A forearm support glides along two steel arms and tilts on them; one runner in each arm does both, so 1,600 are needed a year. The arm is a 4 mm painted plate with a track 8.2 mm wide. Taking the arm's outer face as datum, the support's wall begins 7 mm inward. A steel sleeve of 5.94 mm diameter passes through the runner and is the tilt axis. A light spring washer, 13 mm across, presses on the runner from outside.

A 4 mm hardened dowel, 10.5 mm along the track from the axis, must be held firmly and reach into the support's wall to limit the tilt. A spasm puts about 150 N on each runner, across the track. It moves slowly for thousands of hours and can't be greased, as it is near skin and clothes.

It has to slide dry on paint and on a steel sleeve, so the whole part is acetal. At 1,600 a year I mill it and save a mould. Runner and both bores come from one set-up, which keeps axis and pin in line; the flange follows in soft jaws.

The runner is 7.8 mm wide, with 0.4 mm of play in the track, and 19.8 mm long with round ends. The length keeps it from turning, so the dowel stays in line with the track. It is 6.4 mm deep: through the 4 mm arm and on to 0.6 mm from the support, so that only acetal touches the track.

A 13 mm flange, 1.5 mm thick, laps the track by 2.4 mm a side and takes the spring. The sleeve's bore is 6 mm, which leaves a wall of 0.9 mm backed by the track. The dowel's hole is reamed to 3.97 mm for a press fit.

The model, in build123d:

```python
"""Slide shoe. Glides in the arm's track, and is the bush on which the tray tilts; z = 0 under the flange."""

from build123d import *

UP = (Align.CENTER, Align.CENTER, Align.MIN)
TILT_PIN = (4, 10, 10.5)  # diameter, length, distance from the tilt axis
TILT_PIN_SEAT = 3.97
SHOE = (12, 7.8, 6.4)  # between its round ends, width, depth
SHOE_FLANGE = 1.5
SHOE_BORE = 6
SLEEVE_FLANGE = (13, 1.8)
SLEEVE_EDGE = 0.3


def shoe_outline():
    with BuildSketch() as outline:
        with Locations((SHOE[0] / 2, 0)):
            SlotCenterToCenter(*SHOE[:2])
    return outline.face()


with BuildPart() as shoe:
    extrude(shoe_outline(), amount=-SHOE[2])
    chamfer(shoe.edges().group_by(Axis.Z)[0], SLEEVE_EDGE)
    Cylinder(SLEEVE_FLANGE[0] / 2, SHOE_FLANGE, align=UP)
    with Locations((0, 0, SHOE_FLANGE)):
        CounterSinkHole(SHOE_BORE / 2, SHOE_BORE / 2 + SLEEVE_EDGE, counter_sink_angle=90)
    with Locations((TILT_PIN[2], 0)):
        Hole(TILT_PIN_SEAT / 2)

result = shoe.part
```
